- Closes the forward end of a battery housing in an underwater vehicle, and carries lead trim discs outside.
- Datum: housing axis and the tube's end face, z outward.
- Tube: 280 outside, seal bore 241 over 22, six M5 threads 11 deep on a 266 circle, first at 0 degrees.
- Seals: two O-rings, 230 x 3.5.
- A zinc anode on the housing's other cap protects this end too, through bare metal where the parts meet.
- A support ring with a 256 bore, 20 thick, bears on the outside from z = 12. Pockets in its face, 12 wide and 6 deep, clear the heads of the six M5 screws.
- Trim: twelve discs of 0.25 kg, 80 across with a 10.5 bore, on an M10 stud on the axis.
- Keep a space 180 across free to z = 60 for slack leads.
- It must come off with hand tools after months in salt water.
- Sea pressure 1.5 MPa.
- Quantity: two a year.

A hollow dome leaves room for the leads and carries sea pressure mostly in compression. It is turned from 6061 bar, then drilled in a jig and hard anodised. The threads and the flange's face are masked.

The outside radius is 127 and the hollow's 110. Their centres lie 4 apart, and the wall stays over 13. Stress is about 1.5 x 127 / (2 x 13) = 7 MPa. The 254 neck fits the support ring's 256 bore.

The crown is 27 thick between flat faces, because the M10 hole goes 21 deep and must not break through; 6 remains. The outer flat, 63 across, seats the first trim disc.

The spigot's two grooves leave 2.75 to the tube's bore, which squeezes the 3.5 cord by 21 %. The 12 thick flange takes the six screws. Two more M5 threads go right through it, so two of those screws can jack a stuck dome off the tube.

The model, in CadQuery:

```python
"""Battery dome."""

import math
import cadquery as cq

# Lower can
CAN_R = 140
SEAL_R = 120.5
HOLLOW_R = 110
DOME_R = 127
SCREW_R = 133
FIRST_SCREW = 0
POLE_FACE = 145
POLE_FLOOR = 118

FLANGE_T = 12
NECK_L = 10
HOLLOW_Z = 26
SPIGOT_L = 18.5
GLAND_DEPTH = 2.75
GLAND_W = 4.8
GLAND_ZS = (-3.5, -10.7)
BOW_STUD_IN = 14
PITCH = {10: 1.5}


def on_arc(radius, z, a):
    """Point (r, z) of an arc centred on the axis at height z."""
    return (radius * math.cos(a), z + radius * math.sin(a))


centre, spigot, root = FLANGE_T + NECK_L, SEAL_R - 0.09, SEAL_R - GLAND_DEPTH
grooves = [corner for z in GLAND_ZS[::-1] for corner in ((spigot, z - GLAND_W), (root, z - GLAND_W), (root, z), (spigot, z))]

dome_top = math.asin((POLE_FACE - centre) / DOME_R)
floor_r = math.sqrt(HOLLOW_R ** 2 - (POLE_FLOOR - HOLLOW_Z) ** 2)
floor_chamfer = 8
hollow_top = math.asin((POLE_FLOOR - HOLLOW_Z) / HOLLOW_R) - floor_chamfer / HOLLOW_R

# Half section about z
cap = (
    cq.Workplane("XZ")
    .polyline([
        (HOLLOW_R, -SPIGOT_L + 1.2),
        (HOLLOW_R + 1.2, -SPIGOT_L),
        (spigot - 1, -SPIGOT_L),
        (spigot, -SPIGOT_L + 1),
        *grooves,
        (spigot, 0),
        (CAN_R - 0.5, 0),
        (CAN_R, 0.5),
        (CAN_R, FLANGE_T - 0.5),
        (CAN_R - 0.5, FLANGE_T),
        (DOME_R, FLANGE_T),
        (DOME_R, centre),
    ])
    .threePointArc(on_arc(DOME_R, centre, dome_top / 2), on_arc(DOME_R, centre, dome_top))
    .lineTo(0, POLE_FACE)
    .lineTo(0, POLE_FLOOR)
    .lineTo(floor_r - floor_chamfer, POLE_FLOOR)
    .lineTo(*on_arc(HOLLOW_R, HOLLOW_Z, hollow_top))
    .threePointArc(on_arc(HOLLOW_R, HOLLOW_Z, hollow_top / 2), (HOLLOW_R, HOLLOW_Z))
    .close()
    .revolve(360, (0, 0), (0, 1))
)

# Two of the cap's screws jack it off the tube in the threaded holes
flange = cq.Workplane("XY", origin=(0, 0, FLANGE_T))
cap = cap.copyWorkplane(flange).polarArray(SCREW_R, FIRST_SCREW, 360, 6).hole(5.5, FLANGE_T)
cap = cap.copyWorkplane(flange).polarArray(SCREW_R, FIRST_SCREW + 30, 360, 2).hole(5, FLANGE_T)

# Tapped hole for the bow stud
pole = cq.Workplane("XY", origin=(0, 0, POLE_FACE))
thread_depth = BOW_STUD_IN + 2.5
cap = cap.copyWorkplane(pole).hole(10, thread_depth)
cap = cap.copyWorkplane(pole).hole(round(10 - PITCH[10] + 0.04, 1), thread_depth + 3 * PITCH[10])

result = cap
```
